The cap closes a pool cleaner's hose swivel and carries a free-turning bumper wheel. It is fitted once and must never work loose, though hands will twist it whenever the nut below is undone.

From the nut's shoulder, z = 0, sizes across in mm:
- the ABS nut is 53 across at the shoulder, with a plain boss above it, 49 tapering to 48.6, up to z 11;
- the hose connector's flange, 46.8, turns at z 11.65 to 14.65; its neck above is 40;
- a bearing washer, 47.2 across, lies over the flange, with its top at z 17.5, and must be held down there;
- the wheel's hub starts at z 21.5, with a bore of 51 narrowing to 50.8 at z 30.5, and needs something to run on.

The hose pulls up with 100 N, and the wheel takes knocks of 10 N. Chlorinated water and sun.

Since the boss is ABS and the joint is for good, I make the cap in ABS and cement it with solvent. Its socket follows the boss's taper with a gap of about 0.05 mm, as on pipe fittings. A thread could work loose when the nut is twisted; this can't.

A lip 3 mm thick over the washer takes the hose's pull. Sheared round a 47.4 mm circle it offers about 447 mm², so 100 N gives 0.22 MPa. Its hole is 41.2 mm and clears the turning neck by 0.6 mm a side.

Above the lip stands a thin neck, 50.2 mm across and 10 mm long, on which the hub runs with about 0.4 mm a side. Its wall is about 2 mm, because a solid one would sink and go out of round.

Twelve ribs outside give the hand a hold. A two-plate mould forms it all: ribs and socket in one half, the neck in the other.

CAD program (FreeCAD, mm):

```python
"""Swivel cap. Its socket is cemented on the hand nut's boss; its lip keeps the connector in; the deflector's hub runs on its neck."""

import math
import FreeCAD as App
import Part
from FreeCAD import Vector

DRAFT = 1
RUN = 0.3  # play a side in the water-lubricated bearings
GRIP_RIBS = 12
NUT_R = 26.5
CAP_R, CAP_RIB, CAP_L = 27, 0.8, 20.5
NUT_BOSS_R = 24.5
NUT_BOSS_L = 11
CEMENT_GAP = 0.05
CAP_LIP, CAP_NECK_R, CAP_NECK_L = 3, 25.1, 10
THRUST_R = 23.4
CONNECTOR_R = 20


def lean(length, angle=DRAFT):
    """What a drafted wall gives way over that length."""
    return length * math.tan(math.radians(angle))


def outline(corners):
    """A polygon on the XZ plane; a corner with a third number is rounded by it."""
    points = [Vector(c[0], 0, c[1]) for c in corners]
    spots = []  # the points of each corner: itself, or the start, middle and end of its arc
    for i, c in enumerate(corners):
        p = points[i]
        if len(c) < 3:
            spots.append([p])
            continue
        radius = c[2]
        back = (points[i - 1] - p).normalize()
        ahead = (points[(i + 1) % len(points)] - p).normalize()
        half = back.getAngle(ahead) / 2
        reach = radius / math.tan(half)
        middle = p + (back + ahead).normalize() * (radius / math.sin(half) - radius)
        spots.append([p + back * reach, middle, p + ahead * reach])
    edges = []
    for spot, following in zip(spots, spots[1:] + spots[:1]):
        if len(spot) == 3:
            edges.append(Part.Arc(*spot).toShape())
        edges.append(Part.LineSegment(spot[-1], following[0]).toShape())
    return Part.Face(Part.Wire(edges))


def make_grip_rib(low, high):
    """A rib on a cone, between two sections: (z, radius of its crest, width)."""
    sections = []
    for z, r, w in (low, high):
        points = [Vector(r - 2.2, -w / 2 - 0.6, z), Vector(r, -w / 2, z), Vector(r, w / 2, z), Vector(r - 2.2, w / 2 + 0.6, z)]
        sections.append(Part.makePolygon(points + points[:1]))
    return Part.makeLoft(sections, True, True)


lip, bore, top, mouth = CAP_L - CAP_LIP, CONNECTOR_R + 2 * RUN, CAP_L + CAP_NECK_L, NUT_BOSS_R + CEMENT_GAP
cap = outline([(mouth + 0.4, 0), (NUT_R - 0.2, 0), (CAP_R - 0.3, 0.4), (CAP_R, lip), (CAP_R + CAP_RIB, lip + 0.3),
               (CAP_R + CAP_RIB, CAP_L, 0.6), (CAP_NECK_R, CAP_L), (CAP_NECK_R - 0.15, top, 0.8), (CAP_NECK_R - 2, top), (CAP_NECK_R - 2.2, CAP_L, 0.8),
               (bore + 0.05, CAP_L), (bore, lip), (THRUST_R + RUN, lip), (THRUST_R + 0.4, NUT_BOSS_L + 1.2),
               (mouth - lean(NUT_BOSS_L + 0.3), NUT_BOSS_L + 0.3), (mouth - lean(0.5), 0.5)]).revolve(Vector(0, 0, 0), Vector(0, 0, 1), 360)
rib = make_grip_rib((2, CAP_R + CAP_RIB - 0.5, 3.4), (lip + 1, CAP_R + CAP_RIB - 0.1, 4.2))
ribs = [rib.rotated(Vector(0, 0, 0), Vector(0, 0, 1), (180 + 360 * i) / GRIP_RIBS) for i in range(GRIP_RIBS)]
cap = cap.multiFuse(ribs).removeSplitter()

result = cap
Part.show(result)
```
